- Clamps the ceramic valve cartridge into a mixer tap's body.
- Heights are from the top of the tap's column, on the cartridge's axis.
- The column has an M28 × 1 internal thread, usable to 8 mm down.
- The cartridge is 25 mm in diameter up to a shoulder 5.5 mm down. Above that, a 20 mm neck rises to 6.5 mm.
- A decorative cover screws on over this part and must seat on the column. Inside it has an M28 × 1 thread for its first 5 mm, then a 27 mm bore up to 6.7 mm.
- Proof pressure of 16 bar pushes the cartridge up with at most 800 N, if it acts on the whole 25.2 mm bore.
- A fitter must be able to undo it with a common spanner years later.
- Hot and cold water nearby; 3,000 a year.

Both neighbours use the same thread, so one M28 × 1 thread from 5.5 mm below the column's top to 3 mm above it serves both. The lower 5.5 mm holds the clamp load, and the upper three turns hold the cover.

It is turned from free-cutting brass bar, which threads cleanly and resists water. The 20.5 mm bore passes the neck with 0.25 mm all round. The lower face presses on the cartridge's shoulder over a ring from 20.5 to 25 mm, 161 mm², so 800 N gives 5 MPa.

The head is a hexagon 24 mm across flats and 3.5 mm high. Its full corners would measure 27.7 mm and foul the cover's 27 mm bore, so they are turned down to 26.4 mm. The head ends at 6.5 mm, 0.2 mm under the end of that bore.

A 0.6 mm chamfer starts the thread.

The part in CadQuery (millimetres):

```python
"""Cartridge nut."""

import math

import cadquery as cq

NUT_THREAD = 28
NUT_SEAT = -5.5
NUT_BORE, NUT_SHOULDER, NUT_TOP, NUT_FLATS, NUT_CORNERS, NUT_LEAD = 20.5, 3, 6.5, 24, 26.4, 0.6

head = (
    cq.Workplane("XY", origin=(0, 0, NUT_SHOULDER))
    .polygon(6, NUT_FLATS / math.cos(math.pi / 6))
    .extrude(NUT_TOP - NUT_SHOULDER)
    .intersect(
        cq.Workplane("XY", origin=(0, 0, NUT_SHOULDER))
        .circle(NUT_CORNERS / 2)
        .extrude(NUT_TOP - NUT_SHOULDER)
    )
)

nut = (
    cq.Workplane("XY", origin=(0, 0, NUT_SEAT))
    .circle(NUT_THREAD / 2)
    .extrude(NUT_SHOULDER - NUT_SEAT)
    .faces("<Z")
    .chamfer(NUT_LEAD)
    .union(head)
    .faces(">Z")
    .workplane(origin=(0, 0, NUT_TOP))
    .hole(NUT_BORE)
)

result = nut
```
